The rear end of a telescopic fishing rod needs a closure that comes off by hand, to drain water and to take out a broken inner tube. It goes on a plastic sleeve with a right-hand outside thread, 26.5 mm across, 2.5 mm pitch, 0.65 mm deep and 10.4 mm long from the sleeve's rear end. Its crests are 0.7 mm wide, and each flank slopes by 0.5 mm along the axis over that depth. A rubber disc, 24.5 mm across and 2 mm thick, must sit inside and be squeezed by 0.4 mm against that rear end. The foam grip starts 25.4 mm ahead of the same end. The rod gets stood on this part in mud and grit, and a loose tube may drop on the disc from inside. Yearly need: 50,000.

This is a knocked-about part that must be cheap, so it is one PA6 moulding. A core that unscrews would slow the tool. The thread is therefore only 0.65 mm deep with sloping flanks, and the cap is stripped off the core: its 25.4 mm crests stretch over 26.7 mm, about 5%.

The thread is 9.9 mm long, about four turns, and has 0.2 mm of play on the diameter. The last 1.5 mm at the mouth is bored clear. Below the thread a shallow recess takes the disc. It is 1.6 mm deep, so a 2 mm disc is squeezed by the 0.4 mm asked for.

The floor is 2 mm thick. Outside, the cap is 30 mm across at the mouth and 15 mm long, which leaves about 1.4 mm of wall round the thread. It narrows slightly toward the closed end for draft, and that end has a 2 mm edge radius.

The model, in FreeCAD:

```python
"""Butt cap. z = 0 is the outside of its closed end, and +z runs toward the grip;
the sleeve's rear end comes to z = 3.6 (BUTT_SLEEVE_Z)."""

import FreeCAD as App
import Part
from FreeCAD import Vector
from math import atan, degrees, radians, tan

DRAFT = tan(radians(0.5))
CAP_D, CAP_L, CAP_EDGE, BUTT_SLEEVE_D = 30, 15, 2, 26.5
CAP_FLOOR, BUMPER_D, BUMPER_T, BUMPER_SQUEEZE = 2, 24.5, 2, 0.4
BUTT_SLEEVE_Z = CAP_FLOOR + BUMPER_T - BUMPER_SQUEEZE
PITCH, THREAD_CREST, THREAD_PLAY = 2.5, 0.7, 0.2  # of sleeve and cap
THREAD_DEPTH, THREAD_FLANK = 0.65, 0.5  # shallow, to strip off a core that doesn't unscrew


def outline(corners):
    """A closed wire in the XZ plane from its corners: (radius, height)."""
    points = [Vector(r, 0, h) for r, h in corners]
    return Part.makePolygon(points + points[:1])


def revolved(*corners):
    """A round body from its corners: (radius, height)."""
    return Part.Face(outline(corners)).revolve(Vector(0, 0, 0), Vector(0, 0, 1), 360)


def threaded(d, length, draft):
    """A right-hand threaded rod; with draft, the core of a nut."""
    screw = revolved((0, 0), (d / 2, 0), (d / 2 + draft * length, length), (0, length))
    turns = int(length / PITCH) + 3
    screw.rotate(Vector(0, 0, 0), Vector(0, 0, 1), 180)
    return screw.cut(thread_groove(d / 2 - THREAD_DEPTH, -PITCH, turns, draft))


def thread_groove(root, z, turns, draft):
    """The groove, in one sweep of so many turns from the height z."""
    half, reach = (PITCH - THREAD_CREST) / 2 - THREAD_FLANK, 1.3
    mouth, top = half + reach * THREAD_FLANK, root + reach * THREAD_DEPTH
    corners = (root, z - half), (top, z - mouth), (top, z + mouth), (root, z + half)
    path = Part.makeHelix(PITCH, turns * PITCH, root + draft * z, degrees(atan(draft)))
    path.translate(Vector(0, 0, z))
    profile = outline([(r + draft * h, h) for r, h in corners])
    return Part.Wire(path.Edges).makePipeShell([profile], True, True)


r, mouth, thread_end = CAP_D / 2, BUTT_SLEEVE_D / 2 + THREAD_PLAY + 0.1, CAP_L - 1.5
core = threaded(BUTT_SLEEVE_D + THREAD_PLAY, thread_end - BUTT_SLEEVE_Z, DRAFT)
core.translate(Vector(0, 0, BUTT_SLEEVE_Z))
bumper_seat = revolved((0, CAP_FLOOR), (BUMPER_D / 2 + 0.2, CAP_FLOOR),
                       (BUMPER_D / 2 + 0.3, BUTT_SLEEVE_Z), (0, BUTT_SLEEVE_Z))
cap = revolved((0, 0), (r - 2 * DRAFT * CAP_L, 0), (r, CAP_L), (mouth + 0.1, CAP_L),
               (mouth, thread_end), (0, thread_end))
cap = cap.makeFillet(CAP_EDGE, [e for e in cap.Edges if e.BoundBox.ZMax < 0.01])
cap = cap.cut(core).cut(bumper_seat)

result = cap
Part.show(result)
```
